We need the floor of an outdoor electrical wall box. It takes the conduits and gives the cover's latch something to hold.

Measure from the middle of the box, the floor's underside and the inside of the back wall. The side walls' inner faces stand 189 mm out; between 104 and 112 mm forward they step in to 185.5. All walls are 1.5 mm galvanised steel, coated after joining. The cover's back face lies 124 mm forward, with a slot 36 mm wide reaching from 1.3 below to 1.5 above the datum. Behind a padlock or seal, a latch plate 14 mm wide, with an eye 16 mm across at its end, swings down on the middle line, 125.7 to 126.9 mm forward.

Three conduits of 1 1/4 to 3 in enter 114.3 mm apart, 55.6 forward. Small entries sit 50.8 mm either side, 20.6 forward: conduit up to 1/2 in on the right, a bare wire up to 1/4 in thick on the left. Unused entries stay shut. Water must drain. 15,000 a year.

The walls are 1.5 mm galvanised steel, so the same sheet spot-welds to them and takes the same coat. A die lances the entries and cuts the outline, then a brake folds flanges 13.5 mm high. The side flanges stop at 103 mm, just before the walls step in. The front lip is 185.3 mm to each side, which leaves 0.2 mm. The open corners drain.

A tongue 34 mm wide runs forward through the cover's slot to 131.5 mm. Its own slot, 21 x 2.6 mm, leaves 0.7 mm on each face of the latch. The tongue is cut out of the lip, so the lip arches up to 21 mm above it. The arch is slit so that the lip folds in halves.

Each large entry has five rings, from 43.7 to 91.2 mm, lanced through except for two ties. The ties widen from 2.4 mm inside to 6 mm outside, so inner rings break out first. About 23 mm of sheet stays between the largest rings.

The part in CadQuery (millimetres):

```python
"""Bottom."""

from math import cos, degrees, radians, sin, tan
import cadquery as cq

WIDTH = 381
DEPTH = 124
SHEET = 1.5
JOGGLE = 3.5
JOGGLE_Z = 104
SEAM = 0.2
METER_X = 63.5
TRAY_FLANGE, LIP_Z = 13.5, 121.5
CONDUITS = [(91.2, 6), (75.4, 5), (62.7, 4), (50.8, 3.2), (43.7, 2.4)]
SMALL_RINGS = [(22.2, 3.6), (8, 2.4)]
KNOCKOUT_H, LANCE_W = 0.7, 0.1  # the lanced edges stay wedged in the sheet, and the powder coat seals them
LIP_ANGLE, LIP_FLAT = 2, 1.9
LANCE_RUN = 0.35  # the cuts run this far past the lines on which a slug bends
KNOCKOUT_Z = 55.6
KNOCKOUT_PITCH = 114.3
SMALL_X, SMALL_Z = 50.8, 20.6
FLOOR_KNOCKOUTS = [(i * KNOCKOUT_PITCH, KNOCKOUT_Z, CONDUITS) for i in (-1, 0, 1)] + [(SMALL_X, SMALL_Z, SMALL_RINGS), (-SMALL_X, SMALL_Z, SMALL_RINGS[1:])]
TONGUE_W, TONGUE_END, TONGUE_SLOT = 34, 131.5, (21, 2.6)
LATCH_Z = DEPTH + SHEET + 0.2
LATCH_T = 1.2


def block(x0, x1, y0, y1, z0, z1):
    """A box between these limits."""
    return cq.Workplane("XY", origin=(x0, y0, z0)).box(x1 - x0, y1 - y0, z1 - z0, centered=False)


def lip_roots(rings):
    """For each inner ring of a knockout that has room for a lip: its diameter, and how far from the centre the lip bends."""
    limits = [d / 2 for d, _ in rings[2:]] + [rings[0][1] / 2]
    return {d: x + LIP_FLAT for (d, _), x in zip(rings[1:], limits) if d / 2 > x + LIP_FLAT + 2 * SHEET}


def slug_hinge(rings):
    """How far from the centre the halves of a knockout bend, and by how many degrees."""
    d, tie = rings[0]
    return tie / 2 + LANCE_RUN, min(round(degrees(2 * KNOCKOUT_H / d)), 5)


def slug(rings):
    """The shape of a knockout: both halves are pushed toward -z about its ties, and the lip of each inner ring further."""
    root, tilt = slug_hinge(rings)
    shape = cq.Workplane("XY")
    for d, x in {rings[0][0]: root, **lip_roots(rings)}.items():
        angle = radians(tilt + LIP_ANGLE * (x > root))
        z = (root - x) * tan(radians(tilt))
        end_x, end_z = x + d / 2 * cos(angle), z - d / 2 * sin(angle)
        disc = (
            cq.Workplane("XY", origin=(0, 0, -2 * SHEET))
            .circle(d / 2)
            .extrude(4 * SHEET)
            .rotate((0, 0, 0), (0, 0, 1), 180)
        )
        wedge = (
            cq.Workplane("XZ", origin=(0, d, 0))
            .polyline([(x, z), (end_x, end_z), (end_x, z)])
            .close()
            .extrude(2 * d)
            .intersect(disc)
        )
        shape = shape.union(wedge).union(wedge.rotate((0, 0, 0), (0, 0, 1), 180))
    return shape.val()


def lance_cuts(rings):
    """The cuts of a knockout: each ring is lanced right through, but for two ties on y."""
    cuts = cq.Workplane("XY")
    for d, tie in rings:
        ring = (
            cq.Workplane("XY", origin=(0, 0, -2 * SHEET))
            .circle((d + LANCE_W) / 2)
            .circle((d - LANCE_W) / 2)
            .extrude(4 * SHEET)
            .rotate((0, 0, 0), (0, 0, 1), 90)
        )
        cuts = cuts.union(ring.cut(cq.Workplane("XY").box(tie, 2 * d, 6 * SHEET)))
    return cuts.val()


inside, crown, notch = WIDTH / 2 - SHEET, 21, TONGUE_W / 2 + 2.5
lip = inside - JOGGLE - SEAM

# bent sheet: inside radius SHEET, outside radius 2 * SHEET
along = (
    block(-lip, lip, 0, TRAY_FLANGE, 0, LIP_Z)
    .edges("|X and <Y")
    .fillet(2 * SHEET)
    .cut(block(-lip, lip, SHEET, TRAY_FLANGE, SHEET, LIP_Z - SHEET).edges("|X and <Y").fillet(SHEET))
)
z0, z1 = 2 * SHEET + 1, JOGGLE_Z - 1
across = (
    block(-inside, inside, 0, TRAY_FLANGE, z0, z1)
    .edges("|Z and <Y")
    .fillet(2 * SHEET)
    .cut(block(SHEET - inside, inside - SHEET, SHEET, TRAY_FLANGE, z0, z1).edges("|Z and <Y").fillet(SHEET))
)
bottom = along.union(across)


def arch(x, rise, z):
    """A segment of sheet on the edge of a flange, with its front face at z."""
    return (
        cq.Workplane("XY", origin=(0, 0, z))
        .moveTo(x - 35, TRAY_FLANGE)
        .threePointArc((x, rise), (x + 35, TRAY_FLANGE))
        .close()
        .extrude(-SHEET)
    )


# arch over the tongue, scallop at the back
bottom = bottom.union(arch(0, crown, LIP_Z)).cut(arch(METER_X - 12, 9, SHEET))

# the tongue is cut out of the lip
bottom = bottom.cut(block(-notch, notch, -5, 14.5, LIP_Z - 3 * SHEET, LIP_Z).edges("|Z").fillet(2))
# the arch is slit so that the lip folds in halves
bottom = bottom.cut(block(-0.8, 0.8, 0, crown, LIP_Z - SHEET, LIP_Z))

bottom = bottom.union(block(-TONGUE_W / 2, TONGUE_W / 2, 0, SHEET, 110, TONGUE_END).edges("|Y").fillet(3))
bottom = bottom.cut(
    cq.Workplane("XZ", origin=(1, 0, LATCH_Z + LATCH_T / 2)).slot2D(*TONGUE_SLOT).extrude(-SHEET)
)

for x, z, rings in FLOOR_KNOCKOUTS:
    place, shape = cq.Location((x, SHEET, z), (1, 0, 0), -90), slug(rings)
    bottom = (
        bottom.union(cq.Workplane(obj=shape.moved(place * cq.Location((0, 0, -SHEET)))))
        .cut(cq.Workplane(obj=shape.moved(place)))
        .cut(cq.Workplane(obj=lance_cuts(rings).moved(place)))
    )

result = bottom
```
